Please design the rear cover of a robot joint that works beside a welding torch, in dust and some spatter. It keeps dirt off a live circuit board and carries no load beyond a knock.

Take the joint axis as z, with z = 0 where the housing's rim plane crosses it. The rim is 120 mm outside and 113 inside, and its plane slants by 23°, highest at 0°. A foam gasket on it is 3 mm thick free and should end up at 2. The board is 100 mm across with its top at z = 15.2, and plugs stand 8 mm above it. Three pillars with M3 threads end at z = 25.2, on a 39 mm radius at 60°, 180° and 300°. The cover has to centre itself in the housing. It comes off for service. Yearly need: 900.

PC-ABS insulates, takes knocks and moulds well, and 900 a year justify a simple tool. The wall is 2.5 mm with 1° of draft, closed by a bevelled crown 33 mm above the datum.

The lower edge follows the slanted rim 2 mm away, which squeezes the gasket by a third. A thin edge alone would not find the housing's centre. Twelve ribs, 1.85 mm thick at the crown, therefore run down the wall and reach 4 mm into the housing with 0.2 mm of room at the radius.

Three wells of 6.5 mm take the screws down to the pillars. Their 2.5 mm floors rest on the pillar tops, so tightening stops there and cannot crush the gasket further. The heads end below the crown.

A round recess, 58 mm wide and 0.4 deep, takes a label. The gate can sit in its middle, far from the sealing edge.

The part in FreeCAD (millimetres):

```python
"""Large cap. Here z = 0 is the joint's output face, 127 mm below the brief's datum."""

import math

import FreeCAD as App
import Part
from FreeCAD import Vector

LEAD_IN = 0.5
SEAM_SLANT = 23
CAP_WALL, CAP_DRAFT, WELL_D, BADGE_DEPTH, BOSS_FILLET = 2.5, 1, 6.5, 0.4, 0.8
CAP_RIBS, RIB_T, RIB_DRAFT, RIB_REACH, RIB_PLAY = 12, 1.85, 0.5, 4, 0.2  # they centre the cap in the housing
GASKET = 3
GASKET_FITTED = 2
PILLARS = 3
PILLAR_START = 60
BEARING_WIDTH = 7
WAVE_SPRING = 1.5
BOARD = 1.6
READER_GAP = 0.5
DECK = 4
UNDER_BOARD = 2.5
CODE_HUB = 0.5
CLEARANCE = {2.5: 2.9, 3: 3.4, 4: 4.5, 6: 6.6, 8: 9}


class Joint:
    """A joint module. z runs from the output face to the cap; the side port points along +x."""

    def __init__(self):
        self.r = self.d / 2
        self.spigot_h = self.ring_h + self.band_h
        self.nose_z = self.spigot_h + 0.5
        self.output_z = self.nose_z + self.floor
        self.race_z = self.output_z + self.output_h
        self.shield_z = self.race_z + self.race_h
        self.carrier_z = self.shield_z + self.flange
        self.stack_z = self.carrier_z + 1.5 + self.winding
        self.stack_top = self.stack_z + self.stack
        self.rear_bearing_z = self.stack_top + self.winding + 1.5
        self.spring_z = self.rear_bearing_z + BEARING_WIDTH
        self.brake_z = self.spring_z + WAVE_SPRING + self.lip
        self.reader_z = self.brake_z + self.pillars[0]
        self.output_ring_z = self.reader_z + BOARD + READER_GAP
        self.deck_z = self.output_ring_z + self.code_h + CODE_HUB
        self.deck_top = self.deck_z + DECK
        self.board_z = self.deck_top + UNDER_BOARD
        self.board_top = self.board_z + BOARD
        self.well_z = self.board_top + self.pillars[1]
        self.seam = App.Placement(Vector(0, 0, self.seam_z), App.Rotation(Vector(0, 1, 0), -SEAM_SLANT))


class Large(Joint):
    d, length, seam_z, bevel, badge_d = 120, 160, 127, 7, 58
    ring_h, band_h = 4.5, 10
    wall, floor = 3.5, 6
    race_h, output_h = 21, 13
    stack, winding = 26, 5
    flange, lip = 3, 2
    code_h = 4
    pillar_r, pillars, board_d = 39, (20, 10), 100


LARGE = Large()


def profile(*corners):
    """A closed face through (radius, z) corners; a third number chamfers that corner or, if negative, rounds it. The last corner stays sharp."""
    points = [Vector(c[0], 0, c[1]) for c in corners]
    edges, at = [], points[-1]
    for k, corner in enumerate(corners):
        point = points[k]
        if len(corner) == 2:
            edges.append(Part.LineSegment(at, point).toShape())
            at = point
            continue
        size = corner[2]
        back = (points[k - 1] - point).normalize()
        ahead = (points[k + 1] - point).normalize()
        half = back.getAngle(ahead) / 2
        reach = size if size > 0 else -size / math.tan(half)
        start, end = point + back * reach, point + ahead * reach
        edges.append(Part.LineSegment(at, start).toShape())
        if size > 0:
            edges.append(Part.LineSegment(start, end).toShape())
        else:
            middle = point + (back + ahead).normalize() * (-size * (1 / math.sin(half) - 1))
            edges.append(Part.Arc(start, middle, end).toShape())
        at = end
    return Part.Face(Part.Wire(edges))


def circle_of(radius, count, z=0, start=0):
    angles = [math.radians(start + k * 360 / count) for k in range(count)]
    return [Vector(radius * math.cos(a), radius * math.sin(a), z) for a in angles]


def pillar_places(j, z):
    return circle_of(j.pillar_r, PILLARS, z, PILLAR_START)


def cap_outline(j, inset):
    """The cap's drafted wall and bevelled crown, inset from its outside."""
    low = j.seam_z - j.r * math.tan(math.radians(SEAM_SLANT)) - 2
    top, knee = j.length - inset, j.length - 0.7 * j.bevel - 0.55 * inset
    r = j.r - inset - (knee - low) * math.tan(math.radians(CAP_DRAFT))
    return profile((0, low), (j.r - inset, low), (r, knee, inset - 4), (r - j.bevel + 0.7 * inset, top, inset - 5), (0, top))


def wells(j, inset):
    """The screw wells, or with inset the bosses round them."""
    r, z = WELL_D / 2 + inset, j.well_z + (0 if inset else CAP_WALL)
    return [Part.makeCone(r, r + 0.3, j.length + 1 - z, place) for place in pillar_places(j, z)]


def cap_body(j, inset):
    """The solid inside the cap's outer face or, with inset, the room under it."""
    body = cap_outline(j, inset).revolve(Vector(0, 0, 0), Vector(0, 0, 1), 360)
    body = body.cut(wells(j, 0.7 * inset))
    if not inset:
        badge = Part.makeCone(j.badge_d / 2 - BADGE_DEPTH, j.badge_d / 2, BADGE_DEPTH, Vector(0, 0, j.length - BADGE_DEPTH))
        return body.cut(badge)
    rims = [
        e for e in body.Edges
        if isinstance(e.Curve, Part.Circle) and e.Curve.Radius < WELL_D and abs(e.CenterOfMass.z - (j.length - inset)) < 0.01
    ]
    return body.makeFillet(BOSS_FILLET, rims)


def cap_rib(j, k):
    """A drafted rib down the cap's wall; its foot enters the housing"""
    angle, bore, wall = (k + 0.5) * 360 / CAP_RIBS, j.r - j.wall - RIB_PLAY, j.r - 2
    rim = j.seam_z + bore * math.cos(math.radians(angle)) * math.tan(math.radians(SEAM_SLANT))
    foot, step, top = rim - RIB_REACH, rim + GASKET, j.length - 1.5
    sections = []
    for z in (top, foot):
        inset = (top - z) * math.tan(math.radians(RIB_DRAFT))
        x1, x2 = j.board_d / 2 + 0.4 + inset, j.board_d / 2 + 0.4 + 15 - inset
        y = RIB_T / 2 - inset
        sections.append(Part.makePolygon([Vector(x1, -y, z), Vector(x2, -y, z), Vector(x2, y, z), Vector(x1, y, z), Vector(x1, -y, z)]))
    rib = Part.makeLoft(sections, True, True)
    outline = profile((0, foot), (bore - 0.1, foot, LEAD_IN), (bore, step), (wall, step), (wall, top - 0.6 * j.bevel), (wall - j.bevel, top), (0, top))
    rib = rib.common(outline.translated(Vector(0, -RIB_T, 0)).extrude(Vector(0, 2 * RIB_T, 0)))
    return rib.rotated(Vector(0, 0, 0), Vector(0, 0, 1), angle)


j = LARGE

cap = cap_body(j, 0).cut(cap_body(j, CAP_WALL))
below_seam = Part.makeBox(2 * j.d, 2 * j.d, j.d, Vector(-j.d, -j.d, GASKET_FITTED - j.d))
cap = cap.cut(below_seam.transformed(j.seam.toMatrix()))
cap = cap.fuse([cap_rib(j, k) for k in range(CAP_RIBS)]).removeSplitter()
holes = [Part.makeCylinder(CLEARANCE[3] / 2, CAP_WALL + 1, place) for place in pillar_places(j, j.well_z - 0.5)]

result = cap.cut(holes)
Part.show(result)
```
